A small electric thruster hangs under the curved bottom of a boat's hull. This part joins the two, always under water.

Datum: the centre of the thruster's flat, horizontal pad, aft and up positive.
- The pad is 29 square, with four M3 threaded inserts on a 19 mm square.
- The hull's bottom is 2 mm sheet, flat across and curved lengthwise at 2,230 radius. It lies 30 above the pad at the datum and rises aft at 13 degrees.
- Two M5 screws come down through the bottom on the centreline, at -40 and +40, square to the sheet.
- A cable gland in the bottom begins 105 ahead.
- The thrust is 35 N fore or aft, 53 below the pad.
- The joint to the hull is bedded in sealant.
- Two are needed a year.

The part is a wedge with one flat face and one curved face, and only two are wanted. Milling the curve would take special set-ups, so I have it sintered from PA12, which also stands constant immersion.

The top follows the hull's 2,230 radius, and the height grows from about 16 at the front to 46 at the rear. In plan it is an ellipse, 130 by 38, with its long axis along the flow. That length takes the two hull screws 80 apart. The thrust acts 53 + 30 = 83 mm below the hull, so each screw sees about 35 × 83 / 80 = 36 N.

Both M5 screws enter threaded inserts in blind holes, square to the curve, so neither hole runs through to the water. The four M3 screws go in from above, down 7 mm wells, and clamp a 5 mm floor to the pad. They are fitted before the bracket goes up against the hull.

The part in build123d (millimetres):

```python
"""Thruster bracket. A wedge between the nozzle's pad and the rising bottom."""

from math import asin, cos, sin, sqrt
from build123d import *

X, Y, Z = Vector(1, 0, 0), Vector(0, 1, 0), Vector(0, 0, 1)
UPWARD = (Align.CENTER, Align.CENTER, Align.MIN)
DEPTH, KEEL_Y, KEEL_R = 180, 230, 2230  # flat bottom with one arc of rocker
THRUSTER_Y, THRUSTER_Z = 700, -205
PAD_H = 53
PAD_Z = 35
PAD_PITCH = 19
BRACKET_L, BRACKET_W, BRACKET_BOLT_YS, BRACKET_FLOOR = 130, 38, (695, 775), 5
INSERT_M5 = (5, 8)
CLEARANCE = {2.5: 2.7, 3: 3.4, 4: 4.5, 5: 5.5, 6: 6.6, 8: 9}


def keel(y, inset=0):
    return KEEL_R - DEPTH - sqrt((KEEL_R - inset) ** 2 - (y - KEEL_Y) ** 2)


def keel_angle(y):
    return asin((y - KEEL_Y) / KEEL_R)


def keel_normal(y):
    return Vector(0, -sin(keel_angle(y)), cos(keel_angle(y)))


def on_keel(y, up=0):
    return Vector(0, y, keel(y)) + keel_normal(y) * up


def seat(origin, way, across=None):
    """A place with its z along way and its x along across."""
    way = Vector(way)
    return Location(Plane(origin=origin, z_dir=way, x_dir=across or (Y if abs(way.X) > 0.9 else X)))


def corners(size, inset):
    return [(i * (size[0] / 2 - inset), j * (size[1] / 2 - inset)) for i in (-1, 1) for j in (-1, 1)]


def spots(points):
    return Locations(*[tuple(p) for p in points])


BRACKET_Y, BRACKET_Z = THRUSTER_Y + PAD_Z, THRUSTER_Z + PAD_H

origin = Vector(0, BRACKET_Y, BRACKET_Z)
with BuildPart() as bracket:
    with BuildSketch():
        Ellipse(BRACKET_L / 2, BRACKET_W / 2, rotation=90)
    extrude(amount=DEPTH / 3)
    with Locations(seat(Vector(0, KEEL_Y, KEEL_R - DEPTH) - origin, X, Z)):
        Cylinder(KEEL_R, 2 * BRACKET_W, mode=Mode.SUBTRACT)
    with spots(corners((PAD_PITCH, PAD_PITCH), 0)):
        Cylinder(CLEARANCE[3] / 2, BRACKET_FLOOR, align=UPWARD, mode=Mode.SUBTRACT)
    with spots((x, y, BRACKET_FLOOR) for x, y in corners((PAD_PITCH, PAD_PITCH), 0)):
        Cylinder(3.5, DEPTH / 3, align=UPWARD, mode=Mode.SUBTRACT)
    with Locations([seat(on_keel(y) - origin, keel_normal(y)) for y in BRACKET_BOLT_YS]):
        Cylinder((INSERT_M5[0] + 1) / 2, 2 * (INSERT_M5[1] + 2.5), mode=Mode.SUBTRACT)

result = bracket.part
```
